A control panel stands above the rear beam of a crane trainer, and this is the column at its right end. Heights are from the beam's underside. The beam is 40 mm tall, with T-slots 10 and 30 mm up in its rear face. An 8 mm spacer lies between, and the M5 screws go in from behind, two per slot, 20 mm apart. A moving axle 55 mm up ends 6.5 mm behind the beam, so nothing may stand forward of the spacer's rear face there. Two horizontal panel rails, 20 x 40 mm on edge, butt against the column's left side, centred 175 and 465 mm up; each end has two M5 threads 20 mm apart, one above the other. Someone may push the panel's top backward with 98 N, shared by two columns. It is used indoors, 40 a year.

The column meets 20 x 40 mm rails and two slots 20 mm apart, so 20 x 40 mm profile in 6063-T6 fits both. It is sawn to 485 mm, which brings its top level with the upper rail. The broad side faces the beam, so four screws fit in a 20 mm square.

They are counterbored from behind, 9 mm wide, with 12 mm of metal under each head. Nothing stands out in front, so the axle passes with 1.5 mm to spare.

The rail screws come from the right, through the full 40 mm. Their counterbores are 28 mm deep, which again leaves 12 mm, so the same M5 x 25 screw serves everywhere.

This column's share of the push is 49 N. At 485 mm that is 24 N m about the lower edge, or roughly 360 N in each upper screw.

CAD program (CadQuery, mm):

```python
"""Right upright."""

import cadquery as cq

MOUTH, LIP, WIDE, WALL, DEEP = 6.2, 1.6, 11, 3.5, 6.1  # T-slot 6, for hammer nuts of profile 20
GRID, CORE_5 = 20, 4.2
HALF = GRID / 2
CORNER = 1.5
BEAM_VOID = [(8.2, 3), (6, 3), (2.9, 6.1), (-2.9, 6.1), (-6, 3), (-8.2, 3)]
CLEAR_5 = 5.5  # clearance hole, ISO 273 medium
SINK_5, UNDER_HEAD = 9, 12  # counterbore for an M5 cap screw, and the metal left under its head
WINDOW_H = 250
UPRIGHT_L = 485
PANEL_Z = UPRIGHT_L - 2 * GRID - WINDOW_H / 2
PAIR = (-HALF, HALF)

# profile 2040, with its cores and the void between them
body = (
    cq.Workplane("XY")
    .rect(GRID, 2 * GRID)
    .extrude(UPRIGHT_L)
    .edges("|Z")
    .fillet(CORNER)
)
cores = cq.Workplane("XY").pushPoints([(0, v) for v in PAIR]).circle(CORE_5 / 2).extrude(UPRIGHT_L)
void = cq.Workplane("XY").polyline(BEAM_VOID + [(-x, -y) for x, y in BEAM_VOID]).close().extrude(UPRIGHT_L)
body = body.cut(cores).cut(void)

# T-slots: one in each narrow side, two in each wide side
side = [
    (MOUTH / 2, 0),
    (MOUTH / 2, -LIP),
    (WIDE / 2, -LIP),
    (WIDE / 2, -WALL),
    (WIDE / 2 - DEEP + WALL, -DEEP),
]
groove = cq.Workplane("XY").polyline([(-x, y) for x, y in side] + side[::-1]).close().extrude(UPRIGHT_L)
for turn in (0, 90, 180, 270):
    for u, v in [(u, HALF) for u in PAIR] if turn % 180 else [(0, GRID)]:
        body = body.cut(groove.translate((u, v, 0)).rotate((0, 0, 0), (0, 0, 1), turn))

# bolts at the foot, from the -X face
body = (
    body.copyWorkplane(cq.Workplane("ZY", origin=(-HALF, 0, 0)))
    .pushPoints([(GRID + v, u) for u in PAIR for v in PAIR])
    .cboreHole(CLEAR_5, SINK_5, GRID - UNDER_HEAD)
)

# bolts into the panel rails, from the +Y face
rails = [PANEL_Z + end * (WINDOW_H / 2 + GRID) + v for end in (-1, 1) for v in PAIR]
body = (
    body.copyWorkplane(cq.Workplane("ZX", origin=(0, GRID, 0)))
    .pushPoints([(z, 0) for z in rails])
    .cboreHole(CLEAR_5, SINK_5, 2 * GRID - UNDER_HEAD)
)

result = body
```
